Each joint of a lunar arm passes its wiring through a flat cable wound like a clock spring. This is the coil's fixed housing, and it also holds the joint's angle sensor. z = 0 is the back plate's outer face; the cable leaves toward +x.
- Back plate: inner face at z = 2, centring rim 126.96 mm across and 1 high, eight M2 threads on a 135 mm circle from 22.5°.
- Coil: radius up to 59, z 3.5 to 24. Its terminal, 11.5 x 29 mm, is centred on x = 72.5 and reaches z = 26.5.
- Turning sleeve, 46 mm across, ends at z = 21.5 and may come 0.6 closer.
- Sensor: steel ring 37 x 10 mm, z 24 to 34, with a 3.4 mm key at -x. Its flat tail plugs into the terminal's top at x = 74.5.
- A cap closes z = 34 with eight M2 screws on a 56.5 mm circle.
- Four a year; -173 °C, dust, low mass.

The drum carries almost no load, so it is milled from aluminium 6061 with walls and roof of 1.5 mm. Eight ribs on the roof, 5 mm high at the hub, stiffen it between sensor and rim. Eight lugs at the rim take the screws.

The cavity is 127 mm across and opens into a box round the terminal. The sensor sits in a 64 mm hub. Its seat is bored to 37.07 mm: aluminium shrinks 0.2% more than steel by -173 °C, and only then closes on the ring. A ledge under the ring ends at z = 23, which leaves 1.5 mm to the sleeve. A notch takes the key.

The sensor goes in from outside, so its tail needs a way down: an open slot 7 mm wide, then a groove 0.6 mm deep in the roof, clear of the coil. An 11 x 17 mm hatch over the terminal lets the tail be plugged in after the drum is on. Two M2 threads hold the hatch's cover.

The part in CadQuery (millimetres):

```python
"""Spool drum. The resolver's stator goes in from outside, with its tail in the open slot. The tail is bonded in the roof's groove, clear of the coil, and its plug lies in the hatch."""

import math
import cadquery as cq

SHRINK = 0.002  # at -173 C aluminium has shrunk so much more than steel or titanium
PITCH = {2: 0.4, 2.5: 0.45, 3: 0.5, 4: 0.7, 5: 0.8, 6: 1, 8: 1.25}
DRUM_D, DRUM_H, DRUM_WALL, BACK_T = 130, 28, 1.5, 2
DRUM_HUB_D = 64
DRUM_HUB_H = 34
CAP_PCD = 56.5
RIBS, RIB_W, RIB_END, RIB_H = 8, 1.6, 58.5, 5
LUG_D, LUG_PCD, LUG_H = 5.6, 135, 8
BOX_W, BOX_END, BOX_PAD, BOX_PAD_H, BOX_CORNER = 34, 82, 46, 2, 4
OUTLET_X = 72.5
BOX_COVER_SCREWS = [(OUTLET_X, side * 12.5) for side in (-1, 1)]
HATCH, TAIL_W, TAIL_DEPTH, TAIL_SLOT = (11, 17), 7, 0.6, (12, 25)  # under that cover the resolver's flat tail is plugged in; its groove, and the ends of its slot
RESOLVER_D = 37
RESOLVER_L = 10
RESOLVER_KEY = 3.5
RESOLVER_KEY_L = 4
RESOLVER_Z = DRUM_HUB_H - RESOLVER_L


def polar(r, angle):
    return r * math.cos(math.radians(angle)), r * math.sin(math.radians(angle))


def cold_seat(d):
    """An aluminium bore that closes on a steel ring of this size only in the lunar night."""
    return round(d * (1 + SHRINK), 2)


def circle(pcd, count, start=0):
    return [polar(pcd / 2, start + 360 * k / count) for k in range(count)]


def halfway(pcd, count):
    return circle(pcd, count, 180 / count)


def face_at(z):
    return cq.Workplane("XY", origin=(0, 0, z))


def block(start, stop, width, bottom, top):
    """A block from start to stop along x, symmetric about x."""
    return cq.Workplane("XY", origin=(start, 0, bottom)).box(stop - start, width, top - bottom, centered=(False, True, False))


def bore(body, z, points, d, depth):
    return body.copyWorkplane(face_at(z)).pushPoints(points).hole(d, depth)


def tap(body, z, points, d, depth, through=False):
    """Tapped holes: the thread at its major diameter, and the drill's run-on under a blind one."""
    body = bore(body, z, points, d, depth)
    if not through:
        body = bore(body, z, points, d - PITCH[d], depth + 2 * PITCH[d])
    return body


def lugs(z, height):
    return face_at(z).polarArray(LUG_PCD / 2 - 1, 180 / RIBS, 360, RIBS).slot2D(2 + LUG_D, LUG_D).extrude(height)


def spool_body(bottom, top):
    box = block(0, BOX_END, BOX_W, bottom, top).edges("|Z and >X").chamfer(BOX_CORNER)
    corners = cq.selectors.BoxSelector((0, -BOX_W, bottom), (DRUM_D / 2, BOX_W, top))
    return face_at(bottom).circle(DRUM_D / 2).extrude(top - bottom).union(box).edges("|Z").edges(corners).fillet(3.1)


def spool_rib(z, hub):
    points = [(hub / 2 - 1, z), (RIB_END, z), (hub / 2, z + RIB_H), (hub / 2 - 1, z + RIB_H)]
    return cq.Workplane("XZ").polyline(points).close().extrude(RIB_W / 2, both=True)


inside, seat, stator = DRUM_H - DRUM_WALL, RESOLVER_Z, cold_seat(RESOLVER_D)

drum = spool_body(BACK_T, DRUM_H)
pad = [(BOX_PAD, BOX_W / 2 - 3), (BOX_PAD + 7, BOX_W / 2), (BOX_END - BOX_CORNER, BOX_W / 2), (BOX_END, BOX_W / 2 - BOX_CORNER)]
drum = drum.union(face_at(DRUM_H).polyline(pad + [(x, -y) for x, y in pad[::-1]]).close().extrude(BOX_PAD_H))
drum = drum.union(lugs(BACK_T, LUG_H - BACK_T))
drum = drum.union(face_at(DRUM_H).circle(DRUM_HUB_D / 2).extrude(DRUM_HUB_H - DRUM_H))
rib = spool_rib(DRUM_H, DRUM_HUB_D)
for k in range(RIBS):
    drum = drum.union(rib.rotate((0, 0, 0), (0, 0, 1), 360 * (k + 0.5) / RIBS))

drum = drum.cut(
    face_at(BACK_T)
    .circle(DRUM_D / 2 - DRUM_WALL)
    .extrude(inside - BACK_T)
    .union(block(0, BOX_END - DRUM_WALL, BOX_W - 2 * DRUM_WALL, BACK_T, inside).edges("|Z and >X").fillet(4.5))
)

drum = drum.union(face_at(seat - 1).circle(RESOLVER_D / 2 + 2.5).extrude(inside - seat + 1))
drum = drum.cut(
    cq.Workplane("XZ")
    .polyline([
        (0, seat - 1),
        (RESOLVER_D / 2 - 2, seat - 1),
        (RESOLVER_D / 2 - 2, seat),
        (stator / 2, seat),
        (stator / 2, DRUM_HUB_H - 0.3),
        (stator / 2 + 0.3, DRUM_HUB_H),
        (0, DRUM_HUB_H),
    ])
    .close()
    .revolve(360, (0, 0, 0), (0, 1, 0))
)

for start, stop, top in ((*TAIL_SLOT, DRUM_HUB_H), (TAIL_SLOT[0], OUTLET_X, inside + TAIL_DEPTH)):
    drum = drum.cut(block(start, stop, TAIL_W, seat - 1, top).edges("|Z").fillet(3.1))
drum = drum.cut(
    block(OUTLET_X - HATCH[0] / 2, OUTLET_X + HATCH[0] / 2, HATCH[1], inside, DRUM_H + BOX_PAD_H).edges("|Z").fillet(3.1)
)

drum = tap(drum, DRUM_H + BOX_PAD_H, BOX_COVER_SCREWS, 2, DRUM_WALL + BOX_PAD_H, through=True)
drum = bore(drum, DRUM_HUB_H, [(-RESOLVER_D / 2, 0)], RESOLVER_KEY, RESOLVER_KEY_L)
drum = bore(drum, LUG_H, halfway(LUG_PCD, RIBS), 2.2, LUG_H)
drum = tap(drum, DRUM_HUB_H, halfway(CAP_PCD, RIBS), 2, 4.4)

result = drum
```
